The 1 mm ABS top skin over each battery bay of our survey aircraft is too soft between its supports. Design a stiffener for its inner face at y = 445 mm, one left and one right, 600 a year.

The supports are a wooden wall ending at x = 120.5 and a wooden rib starting at x = 332. The next stiffener is at y = 350 and the next cross-wall at y = 528. Along this line the skin's inner face falls from z = 50 at x = 125 to z = 38.5 at x = 328, in a gentle curve.

In a 4 g pull-up the skin sees about 400 Pa of suction. It also warms by 35 K, and the wood does not follow its growth.

A long strip bonded hard to the skin has to grow with it, so the stiffener is ABS as well. It is a strip on edge, laser-cut from 2 mm sheet. The cut follows the skin's curve with 0.1 mm for glue, so nothing needs bending.

It carries a band 89 mm wide: 400 Pa × 0.089 m = 36 N/m. Over 211 mm that is 0.2 N·m. The strip is 8 mm deep, and 2 × 8² / 6 = 21 mm³ gives 9 MPa even without the skin's help. With some 30 mm of skin acting as its flange, it bows about 1.4 mm.

It runs from x = 125 to 328 and so stops 4 mm or more short of the wood at both ends. The skin can grow without pushing it against the frame.

The model, in FreeCAD:

```python
"""Rear body stringer, drawn lying flat: x = 0 is the brief's x = 125, y is the brief's z, and the thickness runs along z."""

import math
import FreeCAD as App
import Part
from FreeCAD import Vector

SEAM = 335
LEADING = [(0, -35), (100, -27), (200, -9), (335, 32), (450, 86), (600, 158), (800, 249), (1000, 337), (1200, 425), (1280, 465),
           (1360, 516), (1440, 580), (1520, 648), (1560, 685), (1582, 715), (1594, 745), (1600, 780)]
TRAILING = [(0, 841), (100, 835), (200, 811), (335, 753), (460, 676), (545, 624), (600, 602), (665, 594), (760, 606), (860, 630),
            (1032, 684), (1270, 770), (1510, 856), (1560, 874), (1582, 881), (1594, 878), (1600, 866)]
CROWN = [(0, 72), (150, 68), (335, 56), (600, 38), (800, 28), (1032, 21.6), (1150, 21), (1270, 19.8), (1350, 18.6), (1430, 16.6),
         (1510, 14), (1560, 10), (1585, 6), (1600, 1.8)]
BELLY = [(0, 33), (150, 31), (335, 24), (600, 15), (1032, 9), (1510, 5.4), (1560, 4.2), (1585, 2.9), (1600, 1.2)]
AIRFOIL = {1: (1.0, 1.0, 0.3), -1: (1.25, 0.55, 1.8)}  # fullness at nose, middle and tail, above (1) and below (-1); the tail is reflexed, which trims the wing
CENTRE_SKIN, PANEL_SKIN = 1.0, 0.8
TAIL_LAND = 0.35  # each skin is thinned by this much at the trailing edge, which gives the bond a land
GLUE = 0.1
BODY_STRINGERS = {where: ((125, y), (328, y)) for where, y in (("front", 262), ("middle", 350), ("rear", 445))}  # under the upper shell, over each battery bay
STRINGER_T = 2
STRINGER_DEEP = {1: 8, -1: 6}


def along(rows, x):
    """The value at span station x, on a smooth curve through the rows."""
    def slope(i):
        if i == 0:
            return 0
        before = rows[i][0] - rows[i - 1][0]
        rate = (rows[i][1] - rows[i - 1][1]) / before
        if i == len(rows) - 1:
            return 1.2 * rate
        after = rows[i + 1][0] - rows[i][0]
        return (rate * after + (rows[i + 1][1] - rows[i][1]) / after * before) / (before + after)

    k = min(sum(row[0] <= abs(x) for row in rows), len(rows) - 1) - 1
    (x0, a), (x1, b) = rows[k], rows[k + 1]
    step, t = x1 - x0, (abs(x) - x0) / (x1 - x0)
    return (1 + 2 * t) * (1 - t) ** 2 * a + t * t * (3 - 2 * t) * b + step * t * (1 - t) * ((1 - t) * slope(k) - t * slope(k + 1))


def spread(a, b, count):
    return [a + (b - a) * k / count for k in range(count + 1)]


def airfoil(s, side):
    nose, middle, tail = AIRFOIL[side]
    return math.sqrt(s) * (1 - s) * (nose * (1 - s) ** 2 + 2 * middle * s * (1 - s) + tail * s * s)


AIRFOIL_PEAK = {side: max((airfoil(s, side), s) for s in spread(0, 1, 200)) for side in AIRFOIL}


def wall_at(x):
    return CENTRE_SKIN if abs(x) < SEAM else PANEL_SKIN


def chord_ends(x, inset=0):
    """Leading and trailing y at x, inside a skin that is inset thick."""
    lean = math.hypot(1, along(LEADING, abs(x) + 0.5) - along(LEADING, abs(x) - 0.5))
    return along(LEADING, x) + inset * lean, along(TRAILING, x)


def rise(x, s, side, wall, inner):
    """z of the skin at the share s of the chord."""
    peak, peak_at = AIRFOIL_PEAK[side]
    share = airfoil(s, side) / peak
    skin = 0 if inner else wall * (share if s < peak_at else 1)
    return side * ((along(CROWN if side > 0 else BELLY, x) - wall) * share - TAIL_LAND * s ** 8 + skin)


def skin_z(x, y, side, inner=False):
    front, back = chord_ends(x, wall_at(x) * inner)
    return rise(x, min(max((y - front) / (back - front), 0), 1), side, wall_at(x), inner)


def stiffener(side, start, end, depth, gap=GLUE):
    """A strip that stands on edge inside that skin, from start to end; its x runs along it."""
    start, end = Vector(*start), Vector(*end)
    run = end - start
    across = Vector(-run.y, run.x, 0) * (STRINGER_T / 2 / run.Length)
    faces = [across, across * -1]
    spots = [start + run * u for u in spread(0, 1, max(6, round(run.Length / 30)))]

    def foot_z(at):
        return min(abs(skin_z(at.x + face.x, at.y + face.y, side, True)) for face in faces) - gap

    foot, free = ([Vector((at - start).Length, side * (foot_z(at) - k * depth(at.x)), 0) for at in spots] for k in (0, 1))
    foot_curve, free_curve = Part.BSplineCurve(), Part.BSplineCurve()
    foot_curve.interpolate(foot)
    free_curve.interpolate(free)
    outline = Part.Wire([
        free_curve.toShape(),
        Part.LineSegment(free[-1], foot[-1]).toShape(),
        foot_curve.toShape(),
        Part.LineSegment(foot[0], free[0]).toShape(),
    ])
    return Part.Face(outline).extrude(Vector(0, 0, STRINGER_T))


where = "rear"

result = stiffener(1, *BODY_STRINGERS[where], lambda x: STRINGER_DEEP[1])
Part.show(result)
```
